- Last gear of a robot vacuum's drive; it turns the wheel's shaft.
- Datum: shaft axis. z = 0 is the end face of a bronze bush, 6 mm bore and 10 mm outside, on which the gear runs. The gear lies toward +z.
- Shaft: 6.2 mm across from z = 0.5 to 2.5, then a hexagon head, 8 mm across flats, to z = 6.5. It is pressed in from +z and must have no play.
- Driving pinion: acetal, 12 teeth, module 0.9, 20°, shift +0.3, 18.9 mm away. Its teeth run from z = 0 to 9.2 and taper 0.5°, thinnest at z = 0. A larger gear begins at z = 9.2.
- 0.15 N·m at 79 rpm, 0.85 N·m for half a second if the wheel jams.
- Greased, in damp room air. 200,000 needed yearly.

A jam puts 0.85 / 0.0135 = 63 N on one tooth. Over a face of 8 mm that is about 35 MPa at the root, and damp PA6 yields near 45. The 8 mm also leave 1.2 mm to the larger gear. PA6 is tough and runs well on the acetal pinion.

The 30 teeth taper 0.5° away from the flat face. That is opposite to the pinion, so the pair bears over its whole width.

The gear is a cup. Its flat face runs on the bush, and a 2.5 mm web joins the rim to a hub 13.4 mm across. The hub's hexagon socket, 7.92 mm across flats and 4 mm deep, is 0.08 mm tight on the head, and the 6.15 mm bore is tight on the shaft, so no motion is lost there. One mould core forms teeth, bore and socket, so they run true to each other. The gate sits in a shallow well at radius 6.6 mm, outside the bush.

The part in build123d (millimetres):

```python
"""Output gear. A cup with its flat face on z = 0; the shaft's head is pressed into the socket, up to the web."""

import functools
import math
from build123d import *

DRAFT = 0.75
LEAD_IN = 0.3
ROOT_R = 0.6
STAGES = [(0.5, 12, 42), (0.7, 13, 32), (0.8, 13, 35), (0.9, 12, 30)]
PRESSURE_ANGLE = 20
SHIFT = 0.3  # plus on the pinions, minus on the wheels
THINNING = 0.09  # modules off each tooth, for backlash
DEDENDUM = 1.25
TOOTH_DRAFT = 0.5  # on the long teeth of the last stage, in place of THINNING: pinion and wheel taper opposite ways and bear over the whole face
GEAR_RIM = 2.7  # modules under the roots
GATE_WELL_D = 2.6
GATE_WELL_H = 0.5
OUTPUT_GATE_R = 6.6
OUTPUT_FACE = 8
OUTPUT_WEB = 2.5
OUTPUT_HUB_D = 13.4
OUTPUT_BORE, OUTPUT_SOCKET_AF = 6.15, 7.92  # both tight on the shaft, so that no motion is lost there
SHAFT_HEAD_H = 4
UP = (Align.CENTER, Align.CENTER, Align.MIN)


def polar(start, length, angle):
    return start[0] + length * math.cos(math.radians(angle)), start[1] + length * math.sin(math.radians(angle))


def lean(height, angle=DRAFT):
    return height * math.tan(math.radians(angle))


def root_radius(module, teeth, shift, dedendum=DEDENDUM):
    return module * (teeth / 2 - dedendum + shift)


def tip_radius(module, teeth, shift):
    return module * (teeth / 2 + 1 + shift)


@functools.cache
def toothing(module, teeth, shift, thinning=THINNING, dedendum=DEDENDUM):
    """Involute spur teeth with round roots; one tooth lies on +x."""
    alpha = math.radians(PRESSURE_ANGLE)
    base = module * teeth / 2 * math.cos(alpha)
    root, tip = root_radius(module, teeth, shift, dedendum), tip_radius(module, teeth, shift)
    start = max(base, root + 0.3 * module)

    def half_angle(r):
        phi = math.acos(min(base / r, 1))
        return math.degrees((math.pi / 2 + 2 * shift * math.tan(alpha) - thinning) / teeth + math.tan(alpha) - alpha - math.tan(phi) + phi)

    pitch, radii = 360 / teeth, (start, (start + tip) / 2, tip)
    with BuildSketch() as outline:
        with BuildLine():
            for k in range(teeth):
                rising = [polar((0, 0), r, k * pitch - half_angle(r)) for r in radii]
                falling = [polar((0, 0), r, k * pitch + half_angle(r)) for r in radii[::-1]]
                ThreePointArc(*rising)
                Line(rising[-1], falling[0])
                ThreePointArc(*falling)
                ThreePointArc(falling[-1], polar((0, 0), root, (k + 0.5) * pitch), polar((0, 0), start, (k + 1) * pitch - half_angle(start)))
        make_face()
    return outline.sketch


def drafted(plan, start, end, angle=DRAFT, ease=0):
    """A prism that has the plan's size at height start and narrows toward end, where `ease` rounds its edge."""
    way = 1 if end > start else -1
    with BuildPart() as prism:
        extrude(Pos(0, 0, start) * plan, amount=abs(end - start), dir=(0, 0, way))
        sides = [f for f in prism.faces() if abs(f.normal_at().Z) < 0.5]
        draft(sides, Plane((0, 0, start), z_dir=(0, 0, way)), angle)
        if ease:
            fillet(prism.faces().sort_by(Axis.Z)[-(way > 0)].edges(), ease)
    return prism.part


def pillar(d, start, end, angle=DRAFT, ease=0):
    """A boss or core pin on the z axis, d across at height start, that narrows toward end."""
    radii = d / 2, d / 2 - lean(abs(end - start), angle)
    with BuildPart() as cone:
        with Locations((0, 0, min(start, end))):
            Cone(*(radii if end > start else radii[::-1]), abs(end - start), align=UP)
        if ease:
            fillet(cone.faces().sort_by(Axis.Z)[-(end > start)].edges(), ease)
    return cone.part


def lead_in(d, z, way, size=LEAD_IN):
    """The chamfer at the mouth of a hole of diameter d at height z; the hole runs on toward way."""
    return pillar(d + 2 * size, z, z + way * 1.5 * size, 45)


def hexagon(across_flats):
    with BuildSketch() as plan:
        RegularPolygon(across_flats / 2, 6, major_radius=False)
    return plan.sketch


def hexagon_socket(across_flats, mouth, floor):
    """A parallel socket with a lead-in at its mouth."""
    way = 1 if floor > mouth else -1
    with BuildPart() as socket:
        extrude(Pos(0, 0, mouth) * hexagon(across_flats), amount=abs(floor - mouth), dir=(0, 0, way))
        add(drafted(hexagon(across_flats + 2 * LEAD_IN), mouth, mouth + way * 1.5 * LEAD_IN, 45))
    return socket.part


def gate_well(radius):
    """The hollow in a gear's flat face that its pin gate lies in."""
    return Pos(radius, 0) * pillar(GATE_WELL_D, 0, GATE_WELL_H, 30)


module, _, teeth = STAGES[3]
hub_h = OUTPUT_WEB + SHAFT_HEAD_H
with BuildPart() as gear:
    add(drafted(toothing(module, teeth, -SHIFT, 0), 0, OUTPUT_FACE, TOOTH_DRAFT))
    add(pillar(2 * (root_radius(module, teeth, -SHIFT) - GEAR_RIM * module), OUTPUT_FACE, OUTPUT_WEB), mode=Mode.SUBTRACT)
    add(pillar(OUTPUT_HUB_D, OUTPUT_WEB, hub_h))
    fillet(gear.edges().filter_by(GeomType.CIRCLE).filter_by_position(Axis.Z, OUTPUT_WEB - 0.01, OUTPUT_WEB + 0.01), ROOT_R)
    add(hexagon_socket(OUTPUT_SOCKET_AF, hub_h, OUTPUT_WEB), mode=Mode.SUBTRACT)
    Cylinder(OUTPUT_BORE / 2, OUTPUT_WEB, align=UP, mode=Mode.SUBTRACT)
    add([lead_in(OUTPUT_BORE, OUTPUT_WEB, -1), gate_well(OUTPUT_GATE_R)], mode=Mode.SUBTRACT)

result = gear.part
```
